This gear sits on a small servo motor and turns the drive shaft of a robot's wrist, one to one; an 80 to 1 reducer follows at the wrist. 150 a year.

From the motor's flange face, forward: its 50 mm spigot ends at 3, its 14 mm shaft at 30, with a 5 × 5 × 20 key. The mating wheel has 44 teeth, module 1, 20°, lies at 60 to 70, and its axis is 44 mm from the motor's. Another wheel on that axis, 41 across its tips, stands in between at 37 to 47.

A fitter must be able to draw the motor straight out through its 50 mm seat with the gear still on it. Everything runs in grease at up to 3,000 rpm and reverses constantly. Peak torque is 1.5 N m. Play in the mesh shows at the torch.

One to one at 44 mm centres fixes 44 teeth of module 1, 46 mm over the tips. That passes the 50 mm seat, and slips by the other wheel with 0.5 mm to spare.

The wheel lies 30 mm beyond the shaft's end, so the teeth sit on a long hub, 26 across. The whole gear is 65 long and stops 2 mm short of the motor's spigot. The tooth force is small, 1.5 / 0.022 = 68 N, so a 10 mm face is ample.

At 3,000 rpm the teeth run at 6.9 m/s and reverse all day. I use 16MnCr5, hobbed and case-hardened, with the bore ground afterwards to 14.01 so the teeth run true. Backlash is held to 0.08.

The keyway is broached right through. An M5 set screw almost opposite the key, near the motor, stops the gear from creeping.

CAD program (CadQuery, mm):

```python
"""Roll pinion. z = 0 on the end of the teeth farthest from the motor, 70 from its flange face; z runs back toward the motor.

The z in STAGES and PINION_END run the same way, but count from 82 in front of the flange face.
"""

import math
import cadquery as cq

KEY_W, KEY_SEAT = 5, 3  # square section; depth of the seat in the shaft

MODULE, FACE, BACKLASH = 1, 10, 0.08  # at 3000 rpm the teeth run at 5.3 to 6.9 m/s; each pinion passes through its motor's seat, and past the wheels behind its own
STAGES = {"Roll": (44, 12)}  # teeth; z: where the teeth begin
PINION_END = 77
SMALL_SHAFT = 14
HUB = 26
SCREW = 5

teeth, z = STAGES["Roll"]
length = PINION_END - z
bore = SMALL_SHAFT + 0.01
keyway_top = SMALL_SHAFT / 2 + KEY_W - KEY_SEAT + 0.2


def gear_outline(wp, teeth):
    """Involute teeth of 20 degrees, one of them on +x."""
    pitch, involute = MODULE * teeth / 2, lambda a: math.tan(a) - a
    base, root, tip = pitch * math.cos(math.radians(20)), pitch - 1.25 * MODULE, pitch + MODULE + 0.1
    radii = [root, pitch, tip]
    halves = [
        (math.pi * MODULE - BACKLASH) / (4 * pitch) + involute(math.radians(20)) - involute(math.acos(min(base / r, 1)))
        for r in radii
    ]

    def flank(k, side):
        angles = [2 * math.pi * k / teeth + side * h for h in halves]
        return [(r * math.cos(a), r * math.sin(a)) for r, a in zip(radii, angles)]

    for k in range(teeth):
        rise, fall = flank(k, -1), flank(k, 1)[::-1]
        wp = wp.lineTo(*rise[0]) if k else wp.moveTo(*rise[0])
        wp = wp.threePointArc(*rise[1:]).lineTo(*fall[0]).threePointArc(*fall[1:])
    return wp.close()


# The blank, z = 0 where the teeth begin; the hub lies behind them
gear = (
    cq.Workplane("XY")
    .circle(MODULE * (teeth / 2 + 1))
    .extrude(FACE)
    .faces(">Z")
    .workplane()
    .circle(HUB / 2)
    .extrude(length - FACE)
    .faces(">Z")
    .workplane()
    .hole(bore)
)
gear = gear.faces(">Z").edges().chamfer(0.5)
gear = gear.faces("<Z").edges(cq.selectors.RadiusNthSelector(0)).chamfer(0.5)

gaps = gear_outline(cq.Workplane("XY").circle(MODULE * (teeth / 2 + 2)), teeth).extrude(FACE)

keyway = cq.Workplane("XY").box(keyway_top, KEY_W, length, centered=(False, True, False))

# The set screw lies under a tooth gap
screw = (
    cq.Workplane("YZ", origin=(0, 0, length - 8))
    .circle(SCREW / 2)
    .extrude(-(HUB / 2 + 1))
    .rotate((0, 0, 0), (0, 0, 1), -180 / teeth)
)

result = gear.cut(gaps).cut(keyway).cut(screw)
```
